Where two tubes of an underwater vehicle meet, this part centres them and keeps out the sea at 60 bar. Measured from the joint's face, each tube has a 302 mm mouth, then a sealing bore of 299 H8 from 13 to 32 mm. An outside clamp holds the tubes face to face and carries the end load.

The part stays in one tube by four M4 screws, 7 mm from the face, and a 6 mm pin across the joint sets the tubes' angle. On that tube's side an equipment rack hangs from its end, on a radius of 141 mm, either by four M5 screws or by two 6 mm pins that reach 12 mm deep; its share of the load is 230 N. Cables need a clear opening of 262 mm. Sixty are needed a year.

Sealing both tubes from one piece asks for two spigots on one axis, so the ring is turned from 6061-T6 with both spigots and all grooves in one chucking. It is 64 mm long and fills both seats.

The outside is machined to 298.87 mm. Hard anodising on ring and bore closes the fit a little and leaves about 0.04 mm a side. Each side has two grooves, 4.8 mm wide and 2.69 mm deep, which with the machined gap squeeze a 3.53 mm O-ring by 22%; the second ring backs up the first.

The bore is 270 mm, 8 mm more than the cables need. The 14.4 mm wall takes the rack's holes lengthwise: a 6.2 mm pin hole on the 141 mm radius still leaves 2.6 mm of metal below the groove. The pin holes are countersunk, so that a pin finds its way in. The M4 threads and the joint pin lie near the middle, outside the sealed lengths.

The part in CadQuery (millimetres):

```python
"""Joint ring."""

from math import cos, radians, sin
import cadquery as cq

SEAT_R = 149.5
FIT = 0.04  # a side, off each large spigot
ANODISE = 0.025  # a side, off each sealed spigot too: half of the hard coat grows outward on it, and half in its bore
HULL_FIT = FIT + ANODISE
PIN_PRESS = 0.02
RING_IN, RING_L = 135, 32  # the hull is beyond the lathe's swing, so its spigots are separate rings
GROOVE_W = 4.8
GROOVE_H = 2.75
RING_GROOVES = (15.2, 23.2)  # from the joint's face
RING_BOLT_R, RING_CLOCKS = 141, (30, 110, 250, 330)
KEEPER_Z = 7
KEY_D = 6
KEY_L = 14
RACK_PIN_D = 6
RACK_PIN_L = 13
RACK_PIN_CLOCKS = (130, 230)
PITCH = {4: 0.7, 5: 0.8}
TAP_DRILL = {4: 3.3, 5: 4.2}


def radial(clock, z, r=0):
    return cq.Location((0, 0, 0), (0, 0, 1), clock) * cq.Location((r, 0, z), (0, 1, 0), 90)


def polar(r, angle):
    return r * cos(radians(angle)), r * sin(radians(angle))


def around(r, clocks, z):
    return [cq.Location((*polar(r, c), z)) for c in clocks]


def turned(points):
    """A round piece from its half section."""
    return cq.Workplane("XZ").polyline(points).close().revolve(360, (0, 0, 0), (0, 1, 0))


def bore(mouth, d, depth):
    """The room that a drill takes out below the hole's mouth; z is out of the metal."""
    return turned([(0, mouth[0][1]), *mouth, (d / 2, -depth), (0, -depth - 0.3 * d)]).val()


def tapped(m, thread):
    d = TAP_DRILL[m]
    return bore([(m / 2, 1), (m / 2, -thread), (d / 2, -thread)], d, thread + 3 * PITCH[m])


def pinned(d, depth):
    d -= PIN_PRESS
    return bore([(d / 2, 1)], d, depth)


def countersunk(d, depth, sink):
    return bore([(sink / 2 + 3, 3), (d / 2, (d - sink) / 2)], d, depth)


DIAGONALS = (45, 135, 225, 315)
RING_R = SEAT_R - HULL_FIT
RING_HOLES = [
    (tapped(5, 10), around(RING_BOLT_R, RING_CLOCKS, RING_L)),
    (pinned(KEY_D, KEY_L / 2), [radial(0, 0, SEAT_R)]),
    (countersunk(RACK_PIN_D + 0.2, RACK_PIN_L + 1, RACK_PIN_D + 2), around(RING_BOLT_R, RACK_PIN_CLOCKS, RING_L)),
    (tapped(4, 7.5), [radial(c, KEEPER_Z, RING_R) for c in DIAGONALS]),
]
RING_OUT = [(RING_R - 0.6, -RING_L), (RING_R, 2 - RING_L), (RING_R, RING_L - 2), (RING_R - 0.6, RING_L)]
RING_BORE = [(RING_IN + 1, -RING_L), (RING_IN, 1 - RING_L), (RING_IN, RING_L - 1), (RING_IN + 1, RING_L)]

piece = turned([*RING_OUT, *RING_BORE[::-1]])

grooves = (
    cq.Workplane("XZ")
    .pushPoints([(SEAT_R - GROOVE_H / 2, side * (at + GROOVE_W / 2)) for at in RING_GROOVES for side in (-1, 1)])
    .rect(GROOVE_H, GROOVE_W)
    .revolve(360, (0, 0, 0), (0, 1, 0))
)
piece = piece.cut(grooves)

for tool, places in RING_HOLES:
    for at in places:
        piece = piece.cut(cq.Workplane(obj=tool.moved(at)))

result = piece
```
